Each foreleg of a toy swings through 25 degrees, 2.6 times a second, on this part; left and right are wanted from one tool, 200,000 a year. Distances run outward from the body's middle plane along the shoulder axis. The case offers a 10.2 mm bore from 11.5 in to 5.6 mm, then a 4.6 mm bore to the plane. A link drives the part 14 mm above the axis, through a 3.5 mm pin that starts at 11.3 mm and ends at 14.8. The chest, put on afterwards, is all that keeps the part in the case: its wall, from 14.2 to 15.7 mm, has a slot 11 mm high for the hub, and the part must catch behind the wall above that slot. The leg's face is at 16.3 mm. Its axle enters there: an eight-sided key, 5.4 mm wide and 6.8 high with 0.6 mm corners, whose barbs spring 0.4 mm forward and back behind a face at 9.3 mm and end at 7.25. When a child leans on the toy, the link pushes with 50 N, and the paw with 35 N upward at 33 mm.

The paw's 35 N acts some 22 mm outside the case, and that tilting moment rules the shape. A hub in the large bore alone would bear over less than 6 mm. I add a pintle, 4.4 mm across, that reaches in to 0.3 mm from the middle plane. The bearing is then about 11 mm long, which roughly halves both the edge forces and the tilt from play.

The axle's barbs lie in the way of that pintle. So the hub opens into a yoke: two posts above and below the key, joined by a 1.3 mm bridge, carry the pintle past them. The sides are open, and there the barbs spring out and catch.

The arm is 1.8 mm thick with a 3.75 mm eye, and a round pad at its foot stands out to 13.95 mm, to catch behind the chest's wall. It is symmetrical fore and aft, so turned half round it serves the other side. Moulded acetal slides well in the case and takes the snap. The mould opens along the axis, and its two halves meet beside the yoke, so no slide is needed.

The part in CadQuery (millimetres):

```python
"""Shoulder lever. It turns on its hub in the case's wall, and on a pintle near the body's middle plane; a yoke carries the pintle past the axle's barbs."""

import math
import cadquery as cq

THIN = 1.5
DRAFT = 1
PLAY = 0.25  # on the diameter of a moulded pivot
SHOULDER_FORK = (5.4, 6.8, 0.6, 0.85, 2.5, 0.4, 0.4)
SHOULDER_ARM = 14  # the forelegs swing through 25 degrees
CHEEK_X = 15.8
ARMPIT = [(16.3, 7.6), (14.4, 10), (11.8, 11.3), (7, 12.8)]  # (x, radius about the shoulder)
LINK_PIN_D = 3.5
LEVER_X, LEVER_THICK, LEVER_HUB_D, LEVER_EYE_D = 11.7, 1.8, 10, 6.4
LEVER_IN, YOKE_WIDE, YOKE_BRIDGE = 9.3, 4.5, (5.8, 7.1)  # the face behind which the axle's barbs catch; the yoke that bridges them
PINTLE_D, PINTLE_END = 4.4, 0.3  # the lever's inner journal, which spreads its bearing over 11


def tan(degrees):
    return math.tan(math.radians(degrees))


def turned(profile):
    """A profile of (x, radius) turned about the x axis."""
    return cq.Workplane("XY").polyline(profile).close().revolve(360, (0, 0, 0), (1, 0, 0))


def hull(plane, radius_a, distance, radius_b):
    """The outline round two circles, the second straight above the first."""
    rise = (radius_a - radius_b) / distance
    side = math.sqrt(1 - rise**2)
    return (
        plane.moveTo(-radius_a * side, radius_a * rise)
        .threePointArc((0, -radius_a), (radius_a * side, radius_a * rise))
        .lineTo(radius_b * side, distance + radius_b * rise)
        .threePointArc((0, distance + radius_b), (-radius_b * side, distance + radius_b * rise))
        .close()
    )


def fork_section(sizes, grow=0.0):
    """The corners of a fork's eight-sided key, grown all round."""
    a, b = sizes[0] / 2 + grow, sizes[1] / 2 + grow
    corner = sizes[2] + grow * (2 - math.sqrt(2))
    half = [(a, b - corner), (a - corner, b), (corner - a, b), (-a, b - corner)]
    return half + [(-y, -z) for y, z in half]


def fork_hole(sizes, mouth, catch):
    length = mouth - catch
    return (
        cq.Workplane("YZ", origin=(catch, 0, 0))
        .polyline(fork_section(sizes, 0.05)).close()
        .workplane(offset=length)
        .polyline(fork_section(sizes, 0.05 + tan(0.5) * length)).close()
        .loft(ruled=True)
    )


LEVER_OUT = ARMPIT[0][0] - 0.1


def lever_socket():
    """The keyed hole for the axle, which runs on between the yoke's posts and into the pintle."""
    root, tip = YOKE_BRIDGE[1], PINTLE_END + THIN
    bore = turned([(tip, 0), (tip, 1.7 / 2), (root, 1.7 / 2 + tan(DRAFT) * (root - tip)), (root, 0)])
    return fork_hole(SHOULDER_FORK, LEVER_OUT, YOKE_BRIDGE[1]).union(bore)


hub_d = LEVER_HUB_D - 0.06
yoke_x = YOKE_BRIDGE[0]

arm = (
    hull(cq.Workplane("YZ", origin=(LEVER_X, 0, 0)), LEVER_HUB_D / 2 + 0.1, SHOULDER_ARM, LEVER_EYE_D / 2)
    .moveTo(0, SHOULDER_ARM)
    .circle((LINK_PIN_D + PLAY) / 2)
    .extrude(LEVER_THICK)
)

hub = turned([
    (yoke_x, 0),
    (yoke_x, hub_d / 2 - 0.02),
    (LEVER_X, hub_d / 2 - 0.02 + tan(0.5) * (LEVER_X - yoke_x)),
    (LEVER_X, hub_d / 2 + tan(0.5) * (LEVER_OUT - LEVER_X)),
    (LEVER_OUT, hub_d / 2),
    (LEVER_OUT, 0),
])

collar = (
    cq.Workplane("YZ", origin=(LEVER_X + 1, 0, 0))
    .center(0, 1.8)
    .circle((LEVER_HUB_D + 0.3) / 2)
    .extrude(CHEEK_X - THIN - 0.35 - (LEVER_X + 1))
)

yoke_side = (
    cq.Workplane("XY")
    .polyline([
        (yoke_x, YOKE_WIDE / 2 - tan(DRAFT) * (LEVER_IN - yoke_x)),
        (LEVER_IN, YOKE_WIDE / 2),
        (LEVER_IN, 8),
        (yoke_x, 8),
    ])
    .close()
    .extrude(8, both=True)
)

# a straight peg with a chamfered tip
lead = 0.4
pintle = turned([
    (yoke_x, 0),
    (yoke_x, PINTLE_D / 2),
    (PINTLE_END + lead, PINTLE_D / 2),
    (PINTLE_END, PINTLE_D / 2 - lead * 0.7),
    (PINTLE_END, 0),
])

result = (
    arm.union(hub)
    .union(collar)
    .cut(yoke_side)
    .cut(yoke_side.mirror("XZ"))
    .union(pintle)
    .cut(lever_socket())
)
```
